- Ties the feet of the posts along the front of a drawer cabinet and holds the front edge of its bottom panel. 300 a year.
- Datums: the posts' front face, the case's lower edge, and the middle of the length.
- Corner posts: inner faces 1,538 mm apart. Their mortises are 8.2 mm wide and 14.5 mm deep, centred 12.5 mm behind the front face and open at the bottom.
- Three middle posts, 22 mm wide, at 0 and ±390 mm, lap over the front of the rail. The laps are 8 mm thick from the front face.
- Bottom panel: its edge is 10 mm thick, with its upper face at 25 mm height, and ends 19 mm behind the front face.
- Room: the lowest drawers pass at 27 mm height, and the base lies 1 mm below the lower edge.
- It meets shoes and brooms, but carries no drawer.

The rail is beech, 25 mm high, which brings it level with the bottom panel's upper face and leaves 2 mm under the drawers. It is 23 mm thick, and its front stands 2 mm behind the posts.

Tenons 8 mm thick and 14 mm long fit the mortises, with 0.5 mm of room for glue at their ends. They are the full height of the rail, since the mortises are open below.

A rebate along the upper rear edge, 6 mm wide and 10 mm high, takes the panel's edge along its whole length. Three notches 22.2 mm wide receive the middle posts. They are 6 mm deep from the rail's own face, because that face is set back. Between notch and rebate 11 mm of wood remains, and 17 mm below the rebate, so the rail stays in one piece across the cabinet. It is sawn, then routed, and varnished.

The model, in CadQuery:

```python
"""Lower front rail. The front is +x, and x = 0 is the middle of the tenons, 12.5 mm behind the posts' front face."""

import cadquery as cq

COLUMNS, COLUMN_PITCH = 4, 390
WALL_T, PROUD = 18, 2  # ends and partitions, and how far the front uprights stand proud of them inside
RAIL_H, RAIL_SETBACK = 25, 2  # the lower front rail stands back from the uprights
RAIL_W = 25
FIT = 0.2
TENON_T, TENON_L = 8, 14
HOUSING = 6
LAP_T = 8
BOTTOM_EDGE = 10
CASE_L = COLUMNS * COLUMN_PITCH + WALL_T
CORNER_T, MIDDLE_T = WALL_T + PROUD, WALL_T + 2 * PROUD
INSIDE_L = CASE_L - 2 * CORNER_T
WALL_Y = [(k - COLUMNS / 2) * COLUMN_PITCH for k in range(COLUMNS + 1)]

# rebate for the bottom
rebate = cq.Workplane("XY", origin=(-RAIL_W / 2, 0, RAIL_H - BOTTOM_EDGE)).box(
    HOUSING, INSIDE_L, BOTTOM_EDGE, centered=(False, True, False)
)

# notches for the middle uprights
notches = (
    cq.Workplane("XY")
    .pushPoints([(RAIL_W / 2 - LAP_T, y) for y in WALL_Y[1:-1]])
    .box(LAP_T, MIDDLE_T + FIT, RAIL_H, centered=(False, True, False))
)

rail = (
    cq.Workplane("XY")
    .center(-RAIL_SETBACK / 2, 0)
    .rect(RAIL_W - RAIL_SETBACK, INSIDE_L)
    .extrude(RAIL_H)
    .union(cq.Workplane("XY").rect(TENON_T, INSIDE_L + 2 * TENON_L).extrude(RAIL_H))
    .cut(rebate)
    .cut(notches)
)

result = rail
```
